The plugs that join a welding robot to its cabinet meet at one panel on the back of its base, 1,500 panels a year. Seen from behind, with x from the middle and z up from the foot, the panel closes an opening of ±68 mm by 28 to 114 mm. Six M5 threads hold it at x = 0 and ±77, z = 20 and 122, with a foam gasket on 1 mm washers between. It carries a motor connector centred at (18, 84), which needs a 76 × 34 mm cut-out and four M3 threads at 84 × 32 mm. An M16 data connector sits at (−42, 96) and an M5 earth screw at (−53, 50). An electronics tray behind it hangs from M4 screws at (40, 50) and (−30, 50). The tray must be earthed through the panel. Plugs are pushed and pulled by hand. Another cover starts at z = 132.

Earthing decides the finish: paint would insulate the tray and the earth screw, so the panel is zinc-plated steel. DC01 at 3 mm gives the M3 connector screws six turns of thread directly in the sheet, so these need no loose nuts inside the box, and it is stiff enough for a heavy plug pushed home by hand.

The outline is 168 mm wide and runs from z = 12 to 130. That gives the gasket 16 mm beyond the opening on every side and stays 2 mm below the next cover.

Laser cutting suits a flat piece with this many different openings. The six fixing holes are 5.5 mm and the tray's two are 4.5 mm. The data connector gets 16.3 mm, and a 6.4 mm hole takes a self-clinching M5 nut for the earth screw. The cut-out's corners have a 2 mm radius. The M3 holes are tapped before plating.

CAD program (build123d, mm):

```python
"""Connector plate, laid flat with its outer face up: x as seen from behind, y the height above the foot.

Places marked "y, z" are in the base's own frame, whose y is -x here and whose z is y here.
"""

from collections import namedtuple
from build123d import *

CLEAR = {3: 3.4, 4: 4.5, 5: 5.5, 6: 6.6, 8: 9, 16: 18}
CLINCH_NUT = {3: (4.2, 6.3, 1.5), 4: (5.4, 7.9, 2), 5: (6.4, 8.7, 2)}  # self-clinching nuts: hole, body, height
PANEL_HALF = 86
WINDOW_HALF = 68
SOCKET_WINDOW = (28, 114)
PANEL_THICK = 3
POWER_INLET, DATA_INLET, EARTH_STUD = (-18, 84), (42, 96), (53, 50)  # y, z
INLET_CUT = (76, 34)
INLET_SCREWS = (84, 32)
BOX_SCREWS = [(-40, 50), (30, 50)]  # y, z
WAY = {"+X": Vector(1, 0, 0), "-X": Vector(-1, 0, 0), "+Y": Vector(0, 1, 0), "-Y": Vector(0, -1, 0), "+Z": Vector(0, 0, 1), "-Z": Vector(0, 0, -1)}


def seat(at, way="+Z", across=None):
    """A place whose z points along way."""
    z = WAY[way] if isinstance(way, str) else Vector(way).normalized()
    x = WAY[across] if across else WAY["+Y"] if abs(z.X) > 0.9 else WAY["+X"]
    return Plane(at, x_dir=x - z * x.dot(z), z_dir=z).location


def spot(place, x=0, y=0, z=0):
    return tuple((place * Pos(x, y, z)).position)


def corners(wide, high, at=(0, 0, 0), way="+Z"):
    return [spot(seat(at, way), u * wide / 2, v * high / 2, 0) for u in (-1, 1) for v in (-1, 1)]


def outline(points, blend=0):
    """A polygon; a third number on a point rounds that corner."""
    flat = [tuple(p[:2]) for p in points]
    turn = sum(a[0] * b[1] - a[1] * b[0] for a, b in zip(flat, flat[1:] + flat[:1]))
    with BuildSketch() as shape:
        Polygon(*(flat if turn > 0 else flat[::-1]), align=None)
        for p in points:
            if radius := p[2] if len(p) > 2 else blend:
                fillet(shape.vertices().sort_by_distance((*p[:2], 0))[0], radius)
    return shape.sketch


def oblong(u0, u1, v0, v1, blend=0):
    return outline([(u0, v0), (u1, v0), (u1, v1), (u0, v1)], blend)


def turned(profile, place=Location()):
    """A profile of (r, z) revolved about the z of place."""
    with BuildPart() as solid:
        revolve(Plane.XZ * outline(profile), Axis.Z)
    return solid.part.solid().moved(place)


def band(bore, d, z0, z1, place=Location()):
    return turned([(bore / 2, z0), (d / 2, z0), (d / 2, z1), (bore / 2, z1)], place)


def pierce(spots, d, z0, z1):
    add([band(0, d, z0, z1, Pos(x, y)) for x, y, *_ in spots], mode=Mode.SUBTRACT)


def flat_piece(shape, thick, holes=(), windows=()):
    """A piece of sheet on z = 0. holes: (spots, diameter)."""
    with BuildPart() as sheet:
        extrude(shape, thick)
        for window in windows:
            extrude(window, thick, mode=Mode.SUBTRACT)
        for spots, d in holes:
            pierce(spots, d, 0, thick)
    return sheet.part


PANEL_SCREWS = [(y, z) for y in (-WINDOW_HALF - 9, 0, WINDOW_HALF + 9) for z in (SOCKET_WINDOW[0] - 8, SOCKET_WINDOW[1] + 8)]


def on_panel(*spots):
    """(y, z) of the base as seen from behind it."""
    return [(-y, z) for y, z in spots]


Flat = namedtuple("Flat", "shape thick holes windows threads", defaults=[(), ()])
PANEL_OUTLINE = oblong(2 - PANEL_HALF, PANEL_HALF - 2, SOCKET_WINDOW[0] - 16, SOCKET_WINDOW[1] + 16, 6)
INLET_SPOTS = corners(*INLET_SCREWS, (*on_panel(POWER_INLET)[0], 0))
GLAND_THREAD = 16
CONNECTOR_PLATE = Flat(PANEL_OUTLINE, PANEL_THICK,
                       [(PANEL_SCREWS, CLEAR[5]), (on_panel(*BOX_SCREWS), CLEAR[4]), (on_panel(EARTH_STUD), CLINCH_NUT[5][0]), (on_panel(DATA_INLET), GLAND_THREAD + 0.3)],
                       [Pos(*on_panel(POWER_INLET)[0]) * oblong(-INLET_CUT[0] / 2, INLET_CUT[0] / 2, -INLET_CUT[1] / 2, INLET_CUT[1] / 2, 2)], [(INLET_SPOTS, 3)])
flat = CONNECTOR_PLATE

result = flat_piece(flat.shape, flat.thick, [*flat.holes, *flat.threads], flat.windows)
```
